Please design the plug on the end of an air hose, which a patient must be able to pull out in an instant with the healthy hand alone. Zero is the face of the socket. The socket's bore is 8.4 mm and 10.5 mm deep. The case wall round it runs from 1.3 to 3.7 mm behind that face. It has two windows, one on each side of the axis, from 7.8 to 11 mm out and 7.2 mm high, flared on the outside. The hose is polyurethane, 6 mm outside and 4 mm inside. The seal is a greased O-ring, 5 mm inside with a 2 mm cord. Air at up to 125 kPa pushes the plug out, and it must stay in until it is released on purpose. Quantity: 20,000 a year.

Air pushes with 0.125 MPa × 55 mm² = 7 N, so friction alone is not trusted. Two latches hook behind the case wall by 0.8 mm each, and a squeeze frees them.

Each latch is 1.8 mm thick, 6 mm wide and about 15 mm long from yoke to hook. Bending it by 0.8 mm strains its root by 1.5 × 1.8 × 0.8 / 15.2² = 0.9%, which acetal stands again and again. The tips narrow to 3 mm, which leaves 2.1 mm above and below in the windows, so they find them with the plug turned up to 12° off, and the flare allows a little more.

The nose is 8.1 mm across and 10 mm long. Its groove has a 5 mm floor, which leaves 1.7 mm for the 2 mm cord: a squeeze of 15%. A 10.4 mm shoulder stops the plug at the socket's face.

Behind, a 4.4 mm barbed stem holds the hose. The part is injection moulded on two core pins that meet in the narrowest part of the bore.

The model, in build123d:

```python
"""Hose plug. Along x from the shoulder that meets the socket's face: the nose with its O-ring groove, two latches that a squeeze frees, and the hose's barb."""

from build123d import *

SPIGOT_D = 4.5
SPIGOT_BORE = 2.4
SPIGOT_LONG = 7
DRAFT = 1
NIPPLE_BARB = 0.25
SOCKET_BORE = 8.4
PLUG_NOSE, PLUG_GRIP, PLUG_D, GROOVE_AT, RING_BORE, RING_CORD = 10, 14, 10.4, -6, 5, 2  # the O-ring is greased, and squeezed by 15%
PLUG_WAIST = 9  # where its bore is narrowest
LATCH_IN, LATCH_T, LATCH_WIDE, HOOK_AT, HOOK_TIP, HOOK_CATCH = 9, 1.8, 6, -4.2, -7.8, 0.8
HOOK_NARROW = 3
YOKE_FROM, YOKE_TO, YOKE_HALF = 11, 13.4, 12
LATCH_EDGE = LATCH_IN + LATCH_T + 0.2  # of the windows in the wall


def flat(corners):
    """An outline from its corners, anticlockwise; a third figure rounds the corner."""
    with BuildSketch() as outline:
        Polygon(*[c[:2] for c in corners], align=None)
        for x, y, radius in (c for c in corners if len(c) == 3):
            fillet(outline.vertices().sort_by_distance((x, y, 0))[0], radius)
    return outline.sketch


def turned(profile, axis=Axis.X):
    """A solid of revolution from (along, diameter) corners."""
    corners = [(a, d / 2, 0) if axis == Axis.X else (d / 2, 0, a) for a, d in profile]
    return Solid.revolve(Face(Wire.make_polygon(corners)), 360, axis)


def barb(d, root, length):
    """The outside of a barbed nipple, from its root to its tip."""
    tip = root + length
    return [(root, d), (tip - 3, d), (tip - 3, d + 2 * NIPPLE_BARB), (tip - 2.6, d + 2 * NIPPLE_BARB), (tip, d - 0.4)]


nose, half = SOCKET_BORE - 0.3, RING_CORD * 0.7
front = [(-PLUG_NOSE, SPIGOT_BORE + 0.4), (-PLUG_NOSE, nose - 1), (0.8 - PLUG_NOSE, nose), (GROOVE_AT - half, nose), (GROOVE_AT - half, RING_BORE), (GROOVE_AT + half, RING_BORE), (GROOVE_AT + half, nose), (0, nose)]
rear = [(0, PLUG_D), (2, PLUG_D), (2.4, nose), (PLUG_GRIP, nose), *barb(SPIGOT_D - 0.1, PLUG_GRIP, SPIGOT_LONG)]
out, hook = LATCH_IN + LATCH_T, LATCH_EDGE + HOOK_CATCH
latch = [(YOKE_TO, 1.6), (YOKE_TO, YOKE_HALF, 0.5), (YOKE_FROM, YOKE_HALF, 0.5), (YOKE_FROM, out, 0.5), (HOOK_AT, out), (HOOK_AT, hook), (HOOK_AT - 0.6, hook),
         (HOOK_TIP, LATCH_IN + 1.1), (HOOK_TIP, LATCH_IN), (YOKE_FROM, LATCH_IN, 1), (YOKE_FROM, 1.6)]
lead_in = [(HOOK_TIP, HOOK_NARROW / 2), (HOOK_AT - 0.8, LATCH_WIDE / 2), (HOOK_TIP, LATCH_WIDE / 2)]
with BuildPart() as plug:
    add(turned([*front, *rear, (PLUG_GRIP + SPIGOT_LONG, SPIGOT_BORE + 0.15), (PLUG_WAIST, SPIGOT_BORE - 0.1)]))
    for side in (1, -1):
        extrude(flat([(x, side * y, *radius) for x, y, *radius in latch[::side]]), LATCH_WIDE / 2, both=True, taper=DRAFT)
    with BuildSketch(*[Plane.XZ.offset(side * (LATCH_IN + hook) / 2) for side in (1, -1)]):
        for side in (1, -1):
            Polygon(*[(x, side * z) for x, z in lead_in[::side]], align=None)
    extrude(amount=LATCH_T, both=True, mode=Mode.SUBTRACT)

result = plug.part
```
